Pulling this part back with one wet hand frees a hose connector from its plug; left alone, it keeps the latch shut. Positions are from the connector's mouth toward the hose.

- Connector: 20.6 mm outside. Three lugs, 22 mm across and 51° wide, end at 12.5 mm; the part must snap on behind them and be kept from turning. A 30.4 mm flange at 34.8 mm ends the pull. The part must also slide over a 28.3 mm collar at 29.1 to 30.5 mm.
- Latch: three fingers midway between the lugs, 9 mm wide, front ends at 7.2 mm with their undersides at 11.15 mm radius. A 5 mm pull must lift them by about 1.5 mm. Each has a central tooth 4.9 mm wide. On its back is a cam of 12.1 mm radius, sloping down at 37° to 9.9 mm, and behind that a 2.8 mm slot. At rest, the cams must be blocked from rising.
- Spring: 27.6 mm outside, 0.5 N/mm, 35 mm free, resting on the latch's flange at 27.8 mm. It should give about 11 N at rest.
- Total effort under 25 N. 200,000 a year.

One ABS moulding holds the latch, lifts it and serves as the grip. All its inner features open along the axis, so the mould needs no slides.

It is 29.8 mm long, which leaves exactly 5 mm before the connector's flange. Six hooks, 3.5 mm wide, snap behind the three lugs. The lugs run in recesses in the front wall and stop the sleeve from turning.

Beside each tooth, two ramps slide under the finger and lift it when the sleeve is pulled. Over each finger a 1.8 mm lock lies on the cam with a matching 37° slope. The tooth can then rise only by pushing the sleeve back against the spring.

Ribs seat the spring at 14.5 mm. It is 13.3 mm long there, so it gives 21.7 × 0.5 = 11 N, and 13 N at full pull. The 28.4 mm bore clears it. Toward the rear the bore widens to 28.9 mm, and it is at least 28.8 mm wherever it passes the connector's 28.3 mm collar.

For wet fingers there are five hollows round the outside, with closed rear ends 1 mm deep to pull against. The 33.6 mm bead at the rear stands only 0.2 mm above the wall in front of it and adds little hold.

The model, in FreeCAD:

```python
"""Release sleeve."""

from math import radians, tan

import FreeCAD as App
import Part
from FreeCAD import Vector

SEAT_R = 14.15
STOP = 34.8
SHELL_R = 10.3
LUG_R = 11
LUG = 12.5
LUG_ARC = 51
HOOK_W = 3.5
HOOK_SPREAD = 12
FINGERS = 3
FINGER_ANGLE = 180
TOOTH = 7.2
TOOTH_L = 2.7
TOOTH_W = 5
LOCK_R = 11.8
LOCK_W = 1.8
LOCK_ANGLE = 37
SPRING_AT = 14.5
SLEEVE_L, SLEEVE_R, BEAD_R, BEAD_L, SLEEVE_BORE_R, HOLLOWS, HOLLOW_L, HOLLOW_W, HOLLOW_R, HOLLOW_ANGLE = 29.8, 16.2, 16.8, 1.8, 14.2, 5, 13, 9.5, 15.2, 46
TOOTH_BACK = TOOTH + TOOTH_L
PULL = STOP - SLEEVE_L
SLEEVE_FRONT = TOOTH - PULL - 0.2
LUG_ANGLE = FINGER_ANGLE + 180 / FINGERS
finger_angles = [FINGER_ANGLE + k * 360 / FINGERS for k in range(FINGERS)]
lug_angles = [LUG_ANGLE + k * 360 / FINGERS for k in range(FINGERS)]
hook_angles = [angle + side * HOOK_SPREAD for angle in lug_angles for side in (-1, 1)]
hollow_angles = [HOLLOW_ANGLE + k * 360 / HOLLOWS for k in range(HOLLOWS)]


def outline(*corners):
    """A half section through corners (radius, height)."""
    points = [Vector(r, 0, z) for r, z in corners]
    return Part.Face(Part.makePolygon(points + points[:1]))


def wedge(r0, r1, *widths):
    """A radial bar along X from r0 to r1; widths are (height, width)."""
    side = [(w / 2, z) for z, w in widths] + [(-w / 2, z) for z, w in widths[::-1]]
    points = [Vector(r0, y, z) for y, z in side]
    return Part.Face(Part.makePolygon(points + points[:1])).extrude(Vector(r1 - r0, 0, 0))


def turn(part, angle):
    """A part turned about Z."""
    return part.rotated(Vector(0, 0, 0), Vector(0, 0, 1), angle)


def revolve(section, angle=360):
    """A half section swept about Z, half the angle to each side of X."""
    return turn(section.revolve(Vector(0, 0, 0), Vector(0, 0, 1), angle), -angle / 2)


def rim(part, radius):
    """The round edges of that radius."""
    return [edge for edge in part.Edges if isinstance(edge.Curve, Part.Circle) and abs(edge.Curve.Radius - radius) < 1e-4]


# the room for a lug under the sleeve's hooks
lug_way = revolve(
    outline((0, 0), (LUG_R + 0.25, 0), (LUG_R + 0.12, LUG), (0, LUG))
).common(wedge(0, SEAT_R, (0, 2 * HOOK_W + 1.6), (LUG, 2 * HOOK_W + 1.3)))

# the room under the ramp of a lock of the sleeve, open to the front
inner, outer = LOCK_R - 0.2, SLEEVE_BORE_R + 0.1
ramp = lambda r: (r, TOOTH_BACK - (r - LOCK_R + 0.05) / tan(radians(LOCK_ANGLE)))
lock_way = revolve(
    outline((inner - 0.1, 0), (outer + 0.07, 0), ramp(outer), ramp(inner))
).common(wedge(0, SLEEVE_R, (0, LOCK_W + 1.2), (LUG, LOCK_W + 0.6)))

bead, guide, front = SLEEVE_L - BEAD_L, SHELL_R + 0.2, SLEEVE_FRONT

# two ramps that lift a finger by its ears, and two ribs that seat the spring
lifter = revolve(
    outline((guide - 0.2, front), (SLEEVE_BORE_R - 1.5, front), (guide + 0.5, front + PULL), (guide - 0.2, front + PULL)),
    60,
).cut(wedge(0, SEAT_R, (front, TOOTH_W + 0.8), (TOOTH, TOOTH_W + 1)))
rib = wedge(guide - 0.2, SLEEVE_BORE_R + 0.5, (front, 1.4), (SPRING_AT, 1.15))
for angle in (-30, 30):
    lifter = lifter.fuse(turn(rib, angle))
lifter = lifter.cut(revolve(outline((0, front), (guide, front), (guide + 0.12, SPRING_AT), (0, SPRING_AT))))

# its ramp lies on a finger's cam: the tooth can rise only by driving the sleeve back against the spring
lock = revolve(
    outline((LOCK_R, front + 1), (SLEEVE_BORE_R + 0.5, front + 1), (SLEEVE_BORE_R + 0.5, LUG), (LOCK_R + 0.7, LUG - 0.6), (LOCK_R, TOOTH_BACK + 0.6))
).common(wedge(0, SLEEVE_R, (front, LOCK_W + 0.1), (LUG, LOCK_W - 0.1)))

hook = revolve(
    outline((guide, front), (LUG_R + 1.47, front), (LUG_R + 1.35, LUG + 1.9), (LUG_R + 0.2, LUG + 1.9), (SHELL_R + 0.1, LUG + 0.6), (SHELL_R + 0.1, LUG))
).common(wedge(0, SEAT_R, (front, HOOK_W), (LUG + 1.9, HOOK_W - 0.25)))

# a flared block with round corners: two crossed bars and a quarter cone in each corner
depth, corner_r = 1.5, 2.5
flare_r = corner_r + depth * tan(radians(55))
x, y = HOLLOW_W / 2 - corner_r, HOLLOW_L - corner_r
hollow_parts = [turn(wedge(-y, y, (0, 2 * (x + corner_r)), (depth, 2 * (x + flare_r))), 90)]
for cx, cy, angle in ((x, y, 0), (-x, y, 90), (-x, -y, 180), (x, -y, 270)):
    corner = turn(Part.makeCone(corner_r, flare_r, depth, Vector(0, 0, 0), Vector(0, 0, 1), 90), angle)
    hollow_parts.append(corner.translated(Vector(cx, cy, 0)))
hollow = wedge(-x, x, (0, 2 * (y + corner_r)), (depth, 2 * (y + flare_r))).fuse(hollow_parts).removeSplitter()
lean = tan(radians(0.7))
hollow.Placement = App.Placement(
    Vector(HOLLOW_R, 0, 0),
    App.Rotation(Vector(0, 1, 0), Vector(lean, 0, 1), Vector(1, 0, -lean), "ZXY"),
)

# the room for a lug to pass through the front wall
lug_entry = revolve(
    outline((SHELL_R, 0), (LUG_R + 0.25, 0), (LUG_R + 0.25, front), (SHELL_R, front)),
    LUG_ARC + 1.5,
)

sleeve = revolve(
    outline((guide, 0), (SLEEVE_R, 0), (SLEEVE_R + 0.35, bead), (BEAD_R - 0.03, bead + 0.2), (BEAD_R, SLEEVE_L), (SLEEVE_BORE_R + 0.25, SLEEVE_L),
            (SLEEVE_BORE_R, front), (guide, front))
)
for radius, fillet in ((SLEEVE_R, 0.7), (BEAD_R, 0.8), (SLEEVE_BORE_R, 0.4)):
    sleeve = sleeve.makeFillet(fillet, rim(sleeve, radius))
for angle in finger_angles:
    sleeve = sleeve.fuse(turn(lifter, angle)).fuse(turn(lock, angle))
for angle in hook_angles:
    sleeve = sleeve.fuse(turn(hook, angle))
for angle in lug_angles:
    sleeve = sleeve.cut(turn(lug_way, angle))
for angle in finger_angles:
    sleeve = sleeve.cut(turn(lock_way, angle))
for angle in lug_angles:
    sleeve = sleeve.cut(turn(lug_entry, angle))
for angle in hollow_angles:
    sleeve = sleeve.cut(turn(hollow, angle))

result = sleeve.removeSplitter()
Part.show(result)
```
